Turned by hand 300 times a day for ten years, this shaft carries a microtome's 5 kg handwheel outside a cabinet and drives a belt pulley inside it. Measured outward from the inboard face of the first bearing, two bearings of 17 mm bore sit at 0 to 10 and 18 to 28 mm, the pulley (17 mm bore) at 28 to 61 mm, a 20 mm hole in the cabinet wall at 70 mm, and the wheel's hub (14 mm bore) at 73 to 102 mm, with a slot 5.1 mm wide and 6.5 mm deep across its back and a washer with an M6 screw on its front. The handle takes up to 15 N at 78 mm from the axis, which is 1.17 N m; a foam wall stands 3.8 mm inboard of the first bearing, the room is at 30 °C, and 400 are needed a year.

Bearings, pulley and wheel go on from the outer end, so it steps down outward, from 21 to 17 to 14 mm. It is turned from 303 stainless bar.

The 21 mm collar stops the first bearing's inner ring. It is only 3 mm long, which leaves 0.8 mm to the foam wall. The wheel's back rests against the step from 17 to 14 mm, and its seat is 13.97 mm, so the wheel slides on by hand.

A screw alone could slip under the torque. A 5 mm pin therefore crosses the shaft 3.5 mm beyond the step and lies in the slot in the hub. It carries 1,170 N mm / 14 mm = 84 N at each side of the shaft.

The shaft ends 0.5 mm short of the hub's front, so the washer clamps the hub and not the shaft's end. The M6 thread there is 13 mm deep.

The part in build123d (millimetres):

```python
"""Wheel shaft. z runs outward from the cabinet's middle; the inboard face of the first bearing is at z = 325."""

from build123d import *

PITCH = {2: 0.4, 3: 0.5, 4: 0.7, 5: 0.8, 6: 1, 8: 1.25, 10: 1.5}
BOND = 0.03
X = Vector(1, 0, 0)
Z = Vector(0, 0, 1)
DRIVE_SHAFT = 17
CROSS_PIN = 5
WEB_X = 353
HOUSING = 28
WHEEL_X = 398
WHEEL_T = 34
WHEEL_SEAT = 14


def seats(way, at, points):
    """Places on the plane at that distance along an axis, each facing that way."""
    axis = [abs(c) for c in way].index(1)
    return [Plane((*p[:axis], at, *p[axis:]), z_dir=way).location for p in points]


def holes(d, depth, places):
    with Locations(*places):
        Hole(d / 2, depth)


def tapped(m, depth, places):
    holes(m, depth, places)
    holes(m - PITCH[m], depth + 3 * PITCH[m], places)


def turned(*points):
    """Revolves an outline of (radius, z) about z."""
    revolve(Plane.XZ * Face(Wire.make_polygon(points)), Axis.Z)


def shaft(start, *steps, edge=0.5):
    """Steps of (diameter, end) along z, with both ends chamfered."""
    ends = [start, *(z for _, z in steps)]
    line = [(d / 2, z) for (d, _), a, b in zip(steps, ends, ends[1:]) for z in (a, b)]
    (r0, z0), (r1, z1) = line[0], line[-1]
    turned((0, z0), (r0 - edge, z0), (r0, z0 + edge), *line[1:-1], (r1, z1 - edge), (r1 - edge, z1), (0, z1))


def cross_hole(z, d, way=X, play=BOND):
    holes(CROSS_PIN + play, d, seats(way, d / 2, [(0, z)]))


end = WHEEL_X + WHEEL_T - 5.5
with BuildPart() as wheel_shaft:
    shaft(WEB_X - HOUSING - 3, (21, WEB_X - HOUSING), (DRIVE_SHAFT, WHEEL_X), (WHEEL_SEAT - 0.03, end))
    tapped(6, 13, seats(Z, end, [(0, 0)]))
    cross_hole(WHEEL_X + 3.5, WHEEL_SEAT)

result = wheel_shaft.part
```
